- Joins the cores of an incoming and an outgoing cable inside a switch box. One block serves earth, another neutral.
- Cores of 1.5 to 6 mm², 20 A, come in from both ends along x. On the neutral they pass mouths 5.4 mm wide whose tops are 6.7 mm above the seat.
- M4 x 10 screws, driven from above at x = ±10 from the block's centre, clamp them.
- Seat: 8.4 mm wide between side walls. A 3.5 x 22 mm screw goes down through the centre into a boss and may reach 11.8 mm below the seat. On the neutral it also holds a shroud, whose 1.3 mm floor lies between the screw's head and the block.
- Dry, sealed box, -25 to +40 °C.
- 100,000 a year.

A short bar with a hole in each end does the whole job, so I saw it from drawn free-cutting brass, then drill and tap it. It is 30 x 8 x 11 mm.

The height follows from the fixing screw: 22 - 11 leaves 11 mm in the boss, short of its 11.8 mm limit. On the neutral the shroud's floor takes 1.3 mm of that and leaves 9.7 mm, nearly three screw diameters. The wire bores are 5 mm, centred 4.2 mm up, so their tops match the 6.7 mm mouths. Above them 4.3 mm remains for the M4 thread, about six turns.

Each bore is 10 mm deep and stops 3 mm short of the 4 mm fixing hole, so a core can't foul the screw. The least section is beside that hole: (8 - 4) x 11 = 44 mm², over seven times the largest wire. Both ends are alike, so it can't be fitted the wrong way round.

The part in build123d (millimetres):

```python
"""Earth block."""

from build123d import *

DRAFT = 0.5
CUT = Mode.SUBTRACT
FIX_HOLE = 4
TERMINAL_D = 4
LINK_L = 30
LINK_W = 8
LINK_H = 11
LINK_BORE = 5
LINK_BORE_Z = 4.2
LINK_BORE_DEPTH = 10
LINK_SCREW_X = 10


def drafted(z0, z1, size, at=((0, 0),), taper=DRAFT, mode=Mode.ADD):
    """Extrudes a circle (d), a rounded rectangle (l, w, r) or a sketch from z0 to z1, narrowing on its way."""
    with BuildPart() as prism:
        with BuildSketch(Plane.XY.offset(z0)):
            if isinstance(size, Sketch):
                add(size)
            elif isinstance(size, tuple):
                RectangleRounded(*size)
            else:
                Circle(size / 2)
        extrude(amount=z1 - z0)
        if taper:
            draft(prism.faces().filter_by(Plane.XY, reverse=True), Plane((0, 0, z0), z_dir=(0, 0, z1 - z0)), taper)
    with Locations(*at):
        add(prism.part, mode=mode)


def bore(z0, z1, size, at=((0, 0),)):
    """Cuts a hole or window with no draft."""
    drafted(z0, z1, size, at, 0, CUT)


def mirrored(x, y):
    """A place and its images in both axes."""
    return sorted({(i * x, j * y) for i in (1, -1) for j in (1, -1)})


with BuildPart() as block:
    Box(LINK_L, LINK_W, LINK_H, align=(Align.CENTER, Align.CENTER, Align.MIN))
    with Locations(*[(x, 0, LINK_BORE_Z) for x in (LINK_L / 2, -LINK_L / 2)]):
        Cylinder(LINK_BORE / 2, 2 * LINK_BORE_DEPTH, rotation=(0, 90, 0), mode=CUT)
    bore(LINK_H, LINK_BORE_Z, TERMINAL_D, mirrored(LINK_SCREW_X, 0))
    bore(LINK_H, 0, FIX_HOLE)

result = block.part
```
